Each of a robot's three main joints ends in this output gear, so 1,200 are needed a year. It sits on a 96 mm spigot against a 130 mm shoulder, whose face is the datum, and twelve M8 screws hold it on a 112 mm circle. A 12-tooth pinion of module 2, 20°, shifted +0.4, drives it at 132 mm centres; its teeth run from -15 to +21 mm, where another wheel begins. A toothed ring that takes out play turns against the datum face. It is 206 mm across there, and its own teeth end at -5.5 mm. Eight springs, 13 mm across and 28.5 mm long when free, lie half in each piece at 86 mm radius. They may be wound either way by one tooth, and must be held wound during assembly. Peak torque at the joint is 951 N m, to which the springs can add 200 N m on the teeth; all this runs in oil.

The pinion and centre distance call for 120 teeth of module 2, shifted -0.4. At peak they carry (951 + 200) / 0.12 = 9.6 kN. I use the room up to the next wheel for a 25 mm face, from -5 to +20 mm; that gives 9,600 / (25 × 2) = 192 MPa before the tooth form factor. This calls for 16MnCr5, turned, hobbed and case-hardened.

A 10 mm web carries the rim, which is at least 9.7 mm thick under the tooth roots. The web is recessed on both sides; on the ring's side the recess, 208 mm at its floor, lets the ring lie on the web. That face and the bore are ground after hardening.

Eight pockets, 6.8 mm deep and as long as the free spring, give it an end to bear on whichever way it is wound. Two 6 mm holes take a pin that holds the springs wound, one hole for each direction.

The part in CadQuery (millimetres):

```python
"""Main gear. The datum, the shoulder's face, lies at z = 124 here; z rises toward the next wheel, as in the brief."""

import math
import cadquery as cq

CLEAR = {3: 3.4, 4: 4.5, 5: 5.5, 6: 6.6, 8: 9, 10: 11, 16: 18, 20: 22}
MAIN_M = 2
MAIN_Z = 120
SHIFT = 0.4
BACKLASH = 0.04
SCISSOR_R = 86
SCISSOR_COUNT = 8
SCISSOR_COIL = 13
SCISSOR_FREE = 28.5
GEAR_POCKET = SCISSOR_COIL / 2 + 0.3
GEAR_Z = (119, 144)
WEB_Z = (124, 134)
GEAR_BORE = 96
GEAR_PCD = 112


def polar(radius, degrees):
    return radius * math.cos(math.radians(degrees)), radius * math.sin(math.radians(degrees))


def tip_d(module, teeth, shift):
    return module * (teeth + 2 + 2 * shift)


def half_tooth(module, teeth, shift, play, radius):
    """Half the angle of an involute tooth at this radius; 20 degrees pressure angle."""
    alpha = math.radians(20)
    there = math.acos(min(1, module * teeth / 2 * math.cos(alpha) / radius))
    return math.degrees((math.pi / 2 + 2 * shift * math.tan(alpha) - play) / teeth + math.tan(alpha) - alpha - math.tan(there) + there)


def tooth_gap(module, teeth, shift, play, z0, z1):
    """One gap, centred on +x, from the root to just past the tips."""
    root, top = module * (teeth / 2 + shift - 1.25), module * (teeth / 2 + shift + 1.04)
    radii = [root + (top - root) * share for share in (0, 0.1, 0.3, 0.6, 1)]
    left, right = [[polar(r, side * (180 / teeth - half_tooth(module, teeth, shift, play, r))) for r in radii] for side in (1, -1)]
    return (
        cq.Workplane("XY", origin=(0, 0, z0))
        .moveTo(*right[0])
        .spline(right[1:], includeCurrent=True)
        .lineTo(top + module, 0)
        .lineTo(*left[-1])
        .spline(left[-2::-1], includeCurrent=True)
        .close()
        .extrude(z1 - z0)
    )


def spur_teeth(module, teeth, shift, z0, z1):
    """All the gaps between the teeth; a tooth is centred on +x."""
    gap = tooth_gap(module, teeth, shift, BACKLASH, z0, z1).val()
    gaps = [gap.rotate(cq.Vector(0, 0, 0), cq.Vector(0, 0, 1), (k + 0.5) * 360 / teeth) for k in range(teeth)]
    return cq.Workplane(obj=cq.Compound.makeCompound(gaps))


def scissor_pockets():
    """Half of each spring lies in the gear and half in the ring; wound either way, each of the two bears on one of its ends."""
    corner = 2.6
    return (
        cq.Sketch()
        .parray(SCISSOR_R, 0, 360, SCISSOR_COUNT)
        .rect(SCISSOR_COIL + 2 * corner, SCISSOR_FREE)
        .reset()
        .vertices()
        .fillet(corner)
    )


def winding_holes():
    """A pin holds the springs wound until the pinion is in; each way of winding has its hole."""
    return [polar(SCISSOR_R, 180 / SCISSOR_COUNT + a) for a in (0, 180)]


tip_r = tip_d(MAIN_M, MAIN_Z, -SHIFT) / 2

gear = (
    cq.Workplane("XZ")
    .polyline([
        (tip_r, GEAR_Z[0]),
        (tip_r, GEAR_Z[1]),
        (214 / 2, GEAR_Z[1]),
        (208 / 2, WEB_Z[1]),
        (GEAR_BORE / 2, WEB_Z[1]),
        (GEAR_BORE / 2, WEB_Z[0]),
        (208 / 2, WEB_Z[0]),
        (214 / 2, GEAR_Z[0]),
    ])
    .close()
    .revolve(360, (0, 0, 0), (0, 1, 0))
    .edges(cq.selectors.RadiusNthSelector(0))
    .chamfer(0.5)
    .edges(cq.selectors.RadiusNthSelector(-1))
    .chamfer(0.5)
)

gear = (
    gear.copyWorkplane(cq.Workplane("XY", origin=(0, 0, WEB_Z[0])))
    .polarArray(GEAR_PCD / 2, 0, 360, 12)
    .circle(CLEAR[8] / 2)
    .cutThruAll()
    .copyWorkplane(cq.Workplane("XY", origin=(0, 0, WEB_Z[0])))
    .placeSketch(scissor_pockets())
    .cutBlind(GEAR_POCKET)
    .copyWorkplane(cq.Workplane("XY", origin=(0, 0, WEB_Z[0])))
    .pushPoints(winding_holes())
    .circle(6 / 2)
    .cutThruAll()
    .cut(spur_teeth(MAIN_M, MAIN_Z, -SHIFT, *GEAR_Z))
)

result = gear
```
